- Divides a saw's cabinet into a wet side, with band and wheel, and a dry side, with motor and belt.
- Datum: lower corner of the space to be closed, which is 769.2 mm wide and 696 mm high between welded steel walls.
- A 25 mm shaft passes at 371.8 across, 409.5 up. Its rubber seal runs on the wet face with a lip 35 mm across.
- Cables pass in catalogue grommets for walls of 1 to 4 mm. One needs a 20 mm hole at (31.6, 229.5). Three need 16 mm holes at (31.6, 597.5), (711.6, 649.5) and (633.6, 664.5).
- A bearing shelf on its own legs is welded to the dry face. A band guide with up to 250 N of thrust stands on the wet face.
- Hosed daily on one side.
- 200 a year.

The grommets settle the thickness. They grip walls of 1 to 4 mm, so I take 3.42 mm mild steel sheet, which is also thick enough to weld all round to the cabinet.

The plate stays flat. Its four edges are held by welds and the shelf stiffens the middle, so folded edges would only add work. It is laser cut in one pass with all its holes, welded in and powder coated with the frame.

The shaft hole is 27 mm, which leaves 1 mm all round the shaft. The seal's 35 mm lip then still has a 4 mm wide ring of plate to run on. The cable holes are cut to the grommets' sizes, 20 and 16 mm.

CAD program (CadQuery, mm):

```python
"""Partition.

x = 0 is the wet face, y = 0 the cabinet's outer side and z = 0 the floor.
The brief's datum, the lower left corner seen from the wet side, is at y = 3.42, z = 70.53.
"""

import cadquery as cq

T_BODY = 3.42
T_HEAVY = 9.53
FLOOR_WHEEL_D = 90
AXLE_BLOCK = (50, 60, 32)
BASE_TOP = FLOOR_WHEEL_D / 2 + AXLE_BLOCK[2] / 2 + T_HEAVY
CAB_W = 776
CAB_TOP = 770
CAB_ROOF = CAB_TOP - T_BODY
COLUMN_X = (-185, -5)
COLUMN_Y = (655, 775)
COVER_SWITCH = (COLUMN_X[1] - 45, COLUMN_Y[0] - 18, CAB_TOP + 60)
WHEEL_D = 460
LOWER_Z = 480
BLADE_Y = 145
BLADE_T = 0.5
WHEEL_Y = BLADE_Y + (WHEEL_D + BLADE_T) / 2
SHAFT_D = 25
STARTER_Z = 668
GROMMET_D = 20
SMALL_GROMMET_D = 16
PARTITION_ENTRIES = [(35, 300), (35, STARTER_Z), (715, 720), (COVER_SWITCH[1], 735)]


plate = (
    cq.Workplane("YZ")
    .moveTo(CAB_W / 2, (BASE_TOP + CAB_ROOF) / 2)
    .rect(CAB_W - 2 * T_BODY, CAB_ROOF - BASE_TOP)
    .pushPoints([(WHEEL_Y, LOWER_Z)])
    .circle((SHAFT_D + 2) / 2)
    .pushPoints(PARTITION_ENTRIES[:1])
    .circle(GROMMET_D / 2)
    .pushPoints(PARTITION_ENTRIES[1:])
    .circle(SMALL_GROMMET_D / 2)
    .extrude(-T_BODY)
)

result = plate
```
